- Four of these carry a plastic syringe holder on the metal frame of a bench pump, through a thin cover that must take no load.
- Heights are from the top of the cover's deck, where the holder's underside lies.
- Frame: flat aluminium at -3 mm, with an M3 thread.
- Deck: 1.8 mm PVC, with a 9 mm hole around each spacer.
- Holder: acetal, with a 5 mm hole through a 3.5 mm floor. Above that is a 7.5 mm recess for an M3 cap screw and a 7 mm washer.
- The syringe pushes the holder sideways with 70 N, up to 30 mm above the deck: 17.5 N for each spacer if shared evenly, and a tilting moment on all four. The holder must not work loose over the years.
- Spacers should stay in the holder when it is taken off.
- Ethanol and reagents may run down here.
- 1,200 a year.

Acetal creeps under a tight screw, and the joint then goes slack. So the screw must clamp metal only. The spacer is a steel column from the frame to the washer, and the holder hangs on it.

It has two steps. The upper sleeve is 3.5 mm long, the same as the holder's floor, so the washer lands on steel and just covers the plastic around it. At 5.1 mm it is pressed into the 5 mm hole, which locates the holder and keeps the spacer in it. A 0.15 mm chamfer leads it in.

The lower collar is 3 mm high and bridges the distance from frame to holder. Its 8 mm diameter leaves 0.5 mm to the deck's hole all round, so the 70 N bypasses the cover. The step between the two diameters gives the acetal a ring of 30 mm² to sit on.

The bore is 3.4 mm, for the M3 screw. Stainless 303 turns easily from bar and stands the spills.

CAD program (FreeCAD, mm):

```python
"""Holder spacer. The screw clamps it to the frame; the holder sits on its collar and is located by its sleeve."""

import FreeCAD as App
import Part
from FreeCAD import Vector

RIM_Z = 3
DECK_Z = 42
PAN_T = 1.5
FLOOR_Z = RIM_Z + PAN_T
BLOCK_H = 34.5
HOLDER_H = 10
COUNTERBORE_DEEP = 6.5
COLLAR_D = 8
COLLAR_H = DECK_Z - FLOOR_Z - BLOCK_H
SPACER_D = 5.1
SPACER_L = HOLDER_H - COUNTERBORE_DEEP
CLEAR = {2: 2.4, 3: 3.4, 8: 8.2}  # clearance holes
BEVEL = 0.3

spacer = Part.makeCylinder(SPACER_D / 2, SPACER_L)
top = [e for e in spacer.Edges if e.CenterOfMass.z > SPACER_L - 0.01]
spacer = spacer.makeChamfer(BEVEL / 2, top)
collar = Part.makeCylinder(COLLAR_D / 2, COLLAR_H, Vector(0, 0, -COLLAR_H))
spacer = spacer.fuse(collar).removeSplitter()
hole = Part.makeCylinder(CLEAR[3] / 2, COLLAR_H + SPACER_L + 2, Vector(0, 0, -COLLAR_H - 1))
spacer = spacer.cut(hole)

result = spacer
Part.show(result)
```
